- Gives lift in the flooded tail of a robot carp, just ahead of its last joint. The lift must be the same at the surface and at 1.5 m.
- Datum: the joint's upright axis, at mid-height of its servo frame; distances run forward.
- Room: from 47 mm, where another float ends, to the axis. Round it lies a sliding rubber skin, inside about 87 × 130 mm at 47 mm and 67 × 111 mm near the axis.
- The servo's frame fills the middle: 38 mm wide, 87 mm high. The float must slide over it from behind.
- The tail behind the axis swings ±35°, and the skin folds on the inside of the bend.
- Two hexagon posts, 5.5 mm across flats, come from the front, 27.5 mm to each side at mid-height, and end at 32 mm. Their M3 screws and 24 × 9 mm washers hold both floats.
- Five a year.

Soft foam would shrink under water and lose lift, so this is rigid closed-cell PVC foam of 100 kg/m³. It mills quickly, and no tool is worth making for five a year.

The block fills the room it has: its outside stays 0.5 mm inside the skin, so that the skin can slide. A way of 40 × 90 mm runs through it, 1 mm clear of the servo's frame on each side, and lets it slip on from behind.

Toward the joint it ends in an upright ridge, 1.5 mm ahead of the axis. From there both sides fall away by 16°, which leaves the folding skin room on either bend.

The posts pass through 6.6 mm holes. They end well inside the block, so a pocket 30.5 mm deep, cut from the rear, brings the washers down to them. About 15 mm of foam stays under each wide washer, which holds the float. The pocket's floor is level with the posts' ends, so the washers stop on the posts and the screws can't crush the foam.

The model, in CadQuery:

```python
"""Fourth float.

x runs aft from the fish's lips, y to its right and z up. The joint's axis stands at x = 570, y = 0, and its mid-height is z = 10."""

import math
import cadquery as cq

LENGTH = 800
BODY = [
    (7, 25, -60, -10, -35, 2.3, 2.3),
    (12, 32, -65, -1, -32, 2.4, 2.4),
    (20, 39, -68, 9, -29, 2.5, 2.4),
    (34, 48, -70, 25, -24, 2.6, 2.4),
    (60, 59, -75, 46, -18, 2.6, 2.4),
    (100, 70, -83, 68, -15, 2.4, 2.4),
    (160, 79, -92, 89, -14, 2.1, 2.4),
    (220, 82, -98, 103, -12, 2.0, 2.4),
    (278, 83, -100, 110, -7, 2.0, 2.4),
    (360, 77, -94, 108, 0, 2.1, 2.3),
    (440, 64, -78, 97, 6, 2.1, 2.3),
    (510, 49, -60, 82, 10, 2.2, 2.3),
    (570, 36, -48, 68, 10, 2.3, 2.3),
    (630, 21, -38, 58, 10, 2.3, 2.3),
    (660, 10, -37, 57, 10, 2.3, 2.3),
    (686, 3, -39, 59, 10, 2.3, 2.3),
]
SKIN = 2.8  # silicone wall
HULL_END_X = 356
BULKHEAD_THICK = 12
BULKHEAD_END_X = HULL_END_X + BULKHEAD_THICK
BEND_X = 440
TAIL_X = 570
SPINE_Z = 10
CRADLE_BASE = BULKHEAD_END_X - BEND_X
WAIST_END_X = TAIL_X + CRADLE_BASE
FLOAT_THICK, FLOAT_PLAY, FLOAT_CORNER = 25, 0.5, 5.2
FLOAT_GAP, FLOAT_ROOF = 1.5, 16  # from a joint's axis to the ridge of a float, and the slope that leaves room to bend
FLOAT_POST_Y, FLOAT_POST, FLOAT_POST_HOLE = 27.5, 40, 6.6
FLOAT_WASHER = (24, 9)
JOINT_WAY = (0, SPINE_Z, 40, 90)
WASHER_WAY = (0, SPINE_Z, 2 * FLOAT_POST_Y + FLOAT_WASHER[1] + 1, FLOAT_WASHER[0] + 2)
SIDES = (-1, 1)
STATIONS = [r[0] for r in BODY]
RATES = [[(v - u) / (b[0] - a[0]) for u, v in zip(a, b)] for a, b in zip(BODY, BODY[1:])]
SLOPES = [RATES[0], *([2 * p * q / (p + q) if p * q > 0 else 0 for p, q in zip(a, b)] for a, b in zip(RATES, RATES[1:])), RATES[-1]]


def row(x):
    """The body's sizes at x, on smooth curves through its rows."""
    k = min(max(sum(s <= x for s in STATIONS) - 1, 0), len(BODY) - 2)
    step = STATIONS[k + 1] - STATIONS[k]
    t = (x - STATIONS[k]) / step
    return [(1 + 2 * t) * (1 - t) ** 2 * a + t * (1 - t) ** 2 * step * p + t * t * (3 - 2 * t) * b + t * t * (t - 1) * step * q
            for a, b, p, q in zip(BODY[k], BODY[k + 1], SLOPES[k], SLOPES[k + 1])][1:]


def flank(x, under=0):
    """Points (y, z) down the right flank at x, so far under the surface, and the length run up to each."""
    sizes = row(x)
    leans = [math.hypot(1, (b - a) / 4) for a, b in zip(row(x - 2), row(x + 2))]
    half, belly, back = (size - way * under * lean for size, lean, way in zip(sizes, leans, (1, -1, 1)))
    widest, above, below = sizes[3:]
    points = []
    for k in range(241):
        s, c = math.sin(k * math.pi / 240), math.cos(k * math.pi / 240)
        n, high = (above, back - widest) if c > 0 else (below, widest - belly)
        r = (abs(s) ** n + abs(c) ** n) ** (-1 / n)
        points.append((half * r * s, widest + high * r * c))
    run = [0]
    for a, b in zip(points, points[1:]):
        run.append(run[-1] + math.dist(a, b))
    return points, run


def spot(x, share, under=0):
    """The point on the right flank at x; share runs from 0 on the back to 1 on the belly."""
    points, run = flank(x, under)
    k = min(max(sum(r <= share * run[-1] for r in run) - 1, 0), len(run) - 2)
    t = (share * run[-1] - run[k]) / (run[k + 1] - run[k])
    return cq.Vector(x, *(a + (b - a) * t for a, b in zip(points[k], points[k + 1])))


def section(x, under=0):
    step = flank(x, under)[1][-1] / 16
    side = cq.Edge.makeSpline([spot(x, k / 16, under) for k in range(17)],
                              tangents=[cq.Vector(0, step, 0), cq.Vector(0, -step, 0)],
                              parameters=list(range(17)), scale=False)
    return cq.Wire.assembleEdges([side, side.mirror("XZ")])


def trunk(x0, x1, under=0):
    """The body between x0 and x1, so far under the surface."""
    a, b = math.sqrt(x0), math.sqrt(x1)
    count = max(4, round((b - a) / 0.45))
    return cq.Solid.makeLoft([section((a + (b - a) * k / count) ** 2, under) for k in range(count + 1)])


FLOAT_POSTS = [(side * FLOAT_POST_Y, SPINE_Z) for side in SIDES]


def float_way(x, deep, y, z, wide, high):
    """A way with rounded corners, running so deep aft from x."""
    outline = cq.Sketch().rect(wide, high).vertices().fillet(FLOAT_CORNER)
    return cq.Workplane("YZ", origin=(x, y, z)).placeSketch(outline).extrude(deep)


front, rear = WAIST_END_X + FLOAT_THICK, TAIL_X - FLOAT_GAP
pocket_depth = rear - front + FLOAT_THICK - FLOAT_POST

eaves = LENGTH / 4
eaves_x = rear - eaves * math.tan(math.radians(FLOAT_ROOF))
roof = (
    cq.Workplane("XY")
    .polyline([(rear, 0), (eaves_x, eaves), (eaves_x, -eaves)])
    .close()
    .extrude(eaves, both=True)
)

posts = (
    cq.Workplane("YZ", origin=(rear, 0, 0))
    .pushPoints(FLOAT_POSTS)
    .circle(FLOAT_POST_HOLE / 2)
    .extrude(front - rear)
)

result = (
    cq.Workplane(obj=trunk(front, rear + 1, SKIN + FLOAT_PLAY))
    .intersect(roof)
    .cut(float_way(front - 1, rear - front + 2, *JOINT_WAY))
    .cut(float_way(rear - pocket_depth, pocket_depth, *WASHER_WAY))  # from the rear, ends level with the posts
    .cut(posts)
)
```
